Full cases of 13.7 kg leave a packing machine on a roller conveyor, and this is the conveyor's front side rail. Measure from its left end, its outer face and its underside. It holds ten roller spindles by M8 bolts, 60 mm up, the first at 50 mm and the rest every 101.6 mm; the roller tops lie at 85 mm. Cases 440 mm long are pushed forward across it, centred at 344 mm, and the side rail of the next conveyor begins at 619 mm. Two 14 mm pusher rods stand at 304 and 405.6 mm, and their axes come within 21 mm of the outer face. From below, M6 screws for both conveyors' legs, a stop and a trough enter 25 mm behind the outer face, at 70, 102, 142, 208, 259.8, 449.8, 640, 925 and 991 mm. The rail is 1,003 mm long, and 40 are needed a year.

The rail needs a stiff upright web for the rollers and a flat foot for nine screws, and a bent channel gives both. I make it from 3 mm stainless 304, laser cut and bent, 100 mm high, with a 46 mm upper and a 66 mm lower flange.

Where cases cross, the upper flange and the web above 78 mm are cut away over the first 619 mm. The edge then lies 7 mm under the roller tops, and 13.5 mm of web remains above each 9 mm bolt hole.

The pusher rods would strike the lower flange, so it has two notches, each 20 mm wide. They leave 3 mm on each side of a rod and stop 12 mm from the outer face, 2 mm beyond the rod's furthest point.

Three millimetres is too thin for a good M6 thread, so the foot has nine 8.7 mm holes for clinch nuts. All holes and notches are cut in the flat.

The model, in build123d:

```python
"""Outfeed front channel."""

import math
from build123d import *

UP = (0, 0, 1)
DOWN = (0, 0, -1)
RIGHT = (1, 0, 0)
BACK = (0, 1, 0)
CLEAR = {3: 3.4, 4: 4.5, 5: 5.5, 6: 6.6, 8: 9, 16: 17}  # ISO 273 holes
CLINCH_HOLE = {4: 5.4, 6: 8.7}
BEND_RADIUS = {2: 2, 3: 4, 10: 40}  # inside, by sheet thickness; the thickest is plastic, bent hot
HEAVY_SHEET = 3
HALF = 30
BEARER_Z = 535
BED_Y = 1015
CASE_W = 430
ROLLER_Z = 625
ROLLER_PITCH = 101.6  # eight links of ISO 606 08B
ROLLER_X = [-1615 + k * ROLLER_PITCH for k in range(25)]
CHANNEL_Z = BEARER_Z + HALF
CHANNEL_H = 100
TOP_FLANGE = 46
BOTTOM_FLANGE = 66
UNDER_HOLE = 25
OUTFEED_X, STATION_X = (-1665, -662), (-658, 880)
CASE_FRONT = BED_Y - CASE_W / 2
DRIVE_LOOP = 18
MOUNT_ROWS = (590, 640)
ROLLER_MOTOR_X = ROLLER_X[DRIVE_LOOP] + ROLLER_PITCH / 2
BRANCH_X, BRANCH_W, BRANCH_Y = -1310, 620, (-508, 792)
LEG_HEAD_PITCH = 66
OUTFEED_LEGS = (-1490, -707)
BRANCH_LEGS = (-420, BRANCH_Y[1])
LINK_PITCH = 50
CASE_STOP_X = -1541
CASE_STOP_FOOT = (9, 35)
CLAMP_X = -142
MOUNT_PITCH = 44
CARTON_GUIDE_SCREWS = (-245, -40)
TRANSFER_X = ROLLER_X[3]
TRANSFER_Y = 1171
TRANSFER_STROKE = 350
TRANSFER_ROD_D = 14
TROUGH_W = 160
TROUGH_EAR = 30
TROUGH_Y = TRANSFER_Y - TRANSFER_STROKE / 2
OUTFEED_SENSOR_X = ROLLER_X[1] + ROLLER_PITCH / 2
HOLES = []  # the machined holes of the pieces built so far, for their programs


def at(spot, z=UP, x=None):
    """A place with its z axis along z."""
    return Plane(spot, x_dir=x or (BACK if abs(tuple(z)[0]) > 0.9 else RIGHT if abs(tuple(z)[0]) < 1e-6 else UP), z_dir=z).location


def about(size, middle=0):
    return middle - size / 2, middle + size / 2


def span(ends):
    return ends[1] - ends[0]


def middle(ends):
    return (ends[0] + ends[1]) / 2


def block(xs, ys, zs, mode=Mode.ADD):
    with Locations((middle(xs), middle(ys), middle(zs))):
        Box(abs(span(xs)), abs(span(ys)), abs(span(zs)), mode=mode)


def outline(points, radius=0):
    """A polygon; with a radius, its inside corners are rounded for the cutter."""
    if sum(a[0] * b[1] - a[1] * b[0] for a, b in zip(points, [*points[1:], points[0]])) < 0:
        points = points[::-1]
    with BuildSketch() as sketch:
        Polygon(*points, align=None)
        for a, b, c in zip([points[-1], *points], points, [*points[1:], points[0]]):
            if radius and (Vector(b) - Vector(a)).cross(Vector(c) - Vector(b)).Z < 0:
                fillet(sketch.vertices().sort_by_distance((*b, 0))[0], radius)
    return sketch.sketch


def slab(xs, ys, t, radius=3, z=0, mode=Mode.ADD):
    """A plate with round corners."""
    with BuildSketch(Plane.XY.offset(z)) as sketch:
        with Locations((middle(xs), middle(ys))):
            RectangleRounded(abs(span(xs)), abs(span(ys)), radius)
    extrude(sketch.sketch, t, mode=mode)


def spun(points, mode=Mode.ADD):
    """Revolves (diameter, z) points about z."""
    revolve(Plane.XZ * outline([(d / 2, z) for d, z in points]), Axis.Z, mode=mode)


def fold(path, t, plane, reach):
    """Bent sheet whose middle follows path in plane, between two distances along the plane's normal."""
    points = [Vector(p) for p in path]
    ways = [(b - a).normalized() for a, b in zip(points, points[1:])]
    turns = list(zip([ways[0], *ways], [*ways, ways[-1]]))
    mitres = [Vector(-(a + b).Y, (a + b).X) * (t / 2 / (1 + a.dot(b))) for a, b in turns]
    with BuildSketch() as sketch:
        Polygon(*[p - m for p, m in zip(points, mitres)], *[p + m for p, m in zip(points, mitres)][::-1], align=None)
        for p, m, (a, b) in list(zip(points, mitres, turns))[1:-1]:
            inward = m * math.copysign(1, a.cross(b).Z)
            fillet(sketch.vertices().sort_by_distance(p + inward)[0], BEND_RADIUS[t])
            fillet(sketch.vertices().sort_by_distance(p - inward)[0], BEND_RADIUS[t] + t)
    extrude(plane.offset(reach[0]) * sketch.sketch, span(reach), dir=plane.z_dir)


def machined(kind, d, spots, depth, out, shape, **more):
    """Cuts a hole of (diameter, depth) shape into a face that looks along out."""
    with BuildPart(mode=Mode.PRIVATE) as cutter:
        spun([(0, 0), *[(across, -down) for across, down in shape]])
    with Locations(*[at(spot, out) for spot in spots]):
        add(cutter.part, mode=Mode.SUBTRACT)
    HOLES.extend(dict(kind=kind, d=d, at=tuple(spot), out=tuple(out), depth=depth, **more) for spot in spots)


def drill(d, spots, depth, out=UP, kind="drill"):
    machined(kind, d, spots, depth, out, [(d, 0), (d, depth), (0, depth)], through=True)


def clinch_holes(d, seats, t):
    for spot, out in seats:
        drill(CLINCH_HOLE[d], [spot], t, out)


def channel_nuts(ends, side, under=(), web=(), over=()):
    """The seats of the clinch nuts inside a channel: on its lower flange, at (x, z) on its web, and under its upper flange."""
    t, start = HEAVY_SHEET, ends[0]
    return ([((x - start, side * UNDER_HOLE, t), UP) for x in under if start < x < ends[1]] + [((x - start, side * t, z - CHANNEL_Z), (0, side, 0)) for x, z in web]
            + [((x - start, side * TOP_FLANGE / 2, CHANNEL_H - t), DOWN) for x in over])


def leg_screws(legs):
    return [x for leg in legs for x in about(LEG_HEAD_PITCH, leg)]


def web_screws(link, *mounts):
    return [(link, MOUNT_ROWS[0])] + [(x, z) for centre in mounts for x in about(MOUNT_PITCH, centre) for z in MOUNT_ROWS]


LINK_X = about(LINK_PITCH, (OUTFEED_X[1] + STATION_X[0]) / 2)
BRANCH_LINK_X = about(BRANCH_W - 2 * UNDER_HOLE, BRANCH_X)
OUTFEED_UNDER = [*leg_screws(OUTFEED_LEGS), *about(TROUGH_W + TROUGH_EAR, TRANSFER_X), CASE_STOP_X - middle(CASE_STOP_FOOT)]
BRANCH_UNDER = [*leg_screws(BRANCH_LEGS), BRANCH_Y[0] + middle(CASE_STOP_FOOT)]
CHANNEL_NUTS = {"Station front channel": channel_nuts(STATION_X, 1, over=CARTON_GUIDE_SCREWS),
                "Station rear channel": channel_nuts(STATION_X, -1, web=web_screws(LINK_X[1], CLAMP_X, ROLLER_MOTOR_X)),
                "Outfeed front channel": channel_nuts(OUTFEED_X, 1, [*BRANCH_LINK_X, *OUTFEED_UNDER]),
                "Outfeed rear channel": channel_nuts(OUTFEED_X, -1, OUTFEED_UNDER, web_screws(LINK_X[0]) + [(OUTFEED_SENSOR_X, z) for z in MOUNT_ROWS]),
                "Branch right channel": channel_nuts(BRANCH_Y, 1, BRANCH_UNDER),
                "Branch left channel": channel_nuts(BRANCH_Y, -1, BRANCH_UNDER)}


def channel(name, ends, side, rollers=ROLLER_X, z=ROLLER_Z, bolt=8):
    """A side channel along x from its first end, its web on y = 0 and its flanges toward side."""
    t, start = HEAVY_SHEET, ends[0]
    path = [(BOTTOM_FLANGE, t / 2), (t / 2, t / 2), (t / 2, CHANNEL_H - t / 2), (TOP_FLANGE, CHANNEL_H - t / 2)]
    fold([(side * y, up) for y, up in path], t, Plane.YZ, (0, span(ends)))
    drill(CLEAR[bolt], [(x - start, 0, z - CHANNEL_Z) for x in rollers if start < x < ends[1]], t, (0, -side, 0))
    clinch_holes(6, CHANNEL_NUTS[name], t)


def transfer_notches(web):
    """The transfer's rods run into the lower flange of the channel whose web lies there."""
    for x in about(ROLLER_PITCH, TRANSFER_X - OUTFEED_X[0]):
        slab(about(TRANSFER_ROD_D + 6, x), about(TRANSFER_STROKE + TRANSFER_ROD_D + 4, TROUGH_Y - web), HEAVY_SHEET, TRANSFER_ROD_D / 2, mode=Mode.SUBTRACT)


with BuildPart() as rail:
    channel("Outfeed front channel", OUTFEED_X, 1)
    transfer_notches(CASE_FRONT)
    block((0, BRANCH_X + BRANCH_W / 2 - TOP_FLANGE - OUTFEED_X[0]), (0, TOP_FLANGE), (ROLLER_Z + 18 - CHANNEL_Z, CHANNEL_H), Mode.SUBTRACT)  # cartons cross to the branch here

result = rail.part
```
